In a treat dispenser this piece keeps the pile off the drop hole and lets only what lies in a rotor pocket pass beneath it; it has to come off by hand for washing. The datum is the middle of the hole at the height of the rotor's top face, with y to the rear: the pockets are 16.5 mm across, the rotor's middle, 24.5 mm behind the datum, rises in a cone from 27 mm across at the top face to 11 mm across 6.3 mm higher, two plastic pegs 2.6 mm thick stand at (±6, -15.4) on a tray 6 mm above the datum and end 13 mm above it, a slot 24.4 mm wide in the hopper's rim admits the piece, and the lid closes about 20 mm above the datum. Dry treats of 8 to 14 mm push against it with the rotor's 0.08 N m, and 20,000 are used each year.

A hard edge would trap a treat that stands proud of its pocket and stall the rotor. A soft one bends over it, so I mould the piece in silicone, which is also easy to wash.

It is a closed hood over the hole, 24 mm wide, with walls and roof of about 1.8 mm. The roof keeps treats from dropping in from above. The skirt's lower edge runs 0.4 mm over the rotor and sweeps the surplus back into the pile. At the back it stands 0.57 mm from the rotor's cone, measured level. A back wall 0.5 mm further to the rear would leave only 0.07 mm, which is less than a silicone moulding varies, so it might rub there. The 16.5 mm pocket still fits within the skirt, with 0.9 mm to spare at the back. Inside it is about 20 mm wide, so a whole pocket fits beneath. The corners on the pile's side are rounded by 9 mm, so treats slide round them.

At the front the skirt steps up onto the tray and ends in a thick block with two blind holes of 2.5 mm. They grip the 2.6 mm pegs by stretch alone, so the piece pulls straight off.

The part in CadQuery (millimetres):

```python
"""Wiper. A soft hood over the drop hole: its skirt sweeps all but one pocketful back. It pulls off its two pegs, and then the rotor lifts out for washing.
Drawn in the robot's own frame: the brief's datum lies at (0, 5.5, 263)."""

import math
import cadquery as cq

DRAFT = math.tan(math.radians(0.6))
SHUT_OFF = math.tan(math.radians(3.5))                # the lean of edges and steps where a mould's halves shut on each other
SIDES = (-1, 1)
ROTOR_Y = 30
ROTOR_H = 13.7
POCKET_D = 16.5
POCKET_R = 24.5
DROP_Y = ROTOR_Y - POCKET_R
HOPPER_FLOOR = 247
TRAY_Z = 267
ROTOR_Z, TRAY_TOP = HOPPER_FLOOR + 2.3, TRAY_Z + 2
WIPER_HALF, WIPER_TOP, PEG_D, PEG_TOP, PEGS = 12, 281.5, 2.6, TRAY_TOP + 7, [(s * 6, -9.9) for s in SIDES]


def post(x, y, d, tip, root):
    """An upright boss or core pin, d across at its tip and drafted toward its root."""
    height = tip - root
    return cq.Solid.makeCone(d / 2 + DRAFT * height, d / 2, height, cq.Vector(x, y, root), cq.Vector(0, 0, 1))


def block(x0, x1, y0, y1, tip, root, r=0.0, lean=DRAFT):
    """An upright rib or pocket with the given plan at its tip, drafted toward its root."""
    height = tip - root
    spread = lean * height
    plan = cq.Sketch().rect(x1 - x0 + 2 * spread, y1 - y0 + 2 * spread)
    if r:
        plan = plan.vertices().fillet(r + spread).reset()
    return (
        cq.Workplane("XY", origin=((x0 + x1) / 2, (y0 + y1) / 2, root))
        .placeSketch(plan)
        .extrude(height, taper=math.degrees(math.atan(lean)))
    )


RING_TOP = ROTOR_Z + ROTOR_H + 0.4

# The step in the wiper's skirt, where it lies on the hopper's tray.
wiper_notch = block(-40, 40, -40, -3, TRAY_TOP, RING_TOP - 1, lean=SHUT_OFF)

rear, roof = DROP_Y + POCKET_D / 2 + 2.5, WIPER_TOP   # the skirt's lower edge keeps 0.57 off the rotor's cone
hood = (
    block(-WIPER_HALF + 0.2, WIPER_HALF - 0.2, -8.5, rear, roof, RING_TOP)
    .faces(">Y").edges("not |X").fillet(9)
)
room = (
    block(-WIPER_HALF + 2, WIPER_HALF - 2, -6.7, rear - 1.8, roof - 1.8, RING_TOP - 1)
    .faces(">Y").edges("not |X").fillet(7.2)
)
wiper = (
    hood
    .cut(room)
    .cut(wiper_notch)
    .union(block(-9.5, 9.5, -12.8, -7.5, PEG_TOP + 2, TRAY_TOP, 0.8))
)
for x, y in PEGS:
    wiper = wiper.cut(cq.Workplane(obj=post(x, y, PEG_D - 0.1, PEG_TOP + 0.4, TRAY_TOP - 0.1)))

result = wiper
```
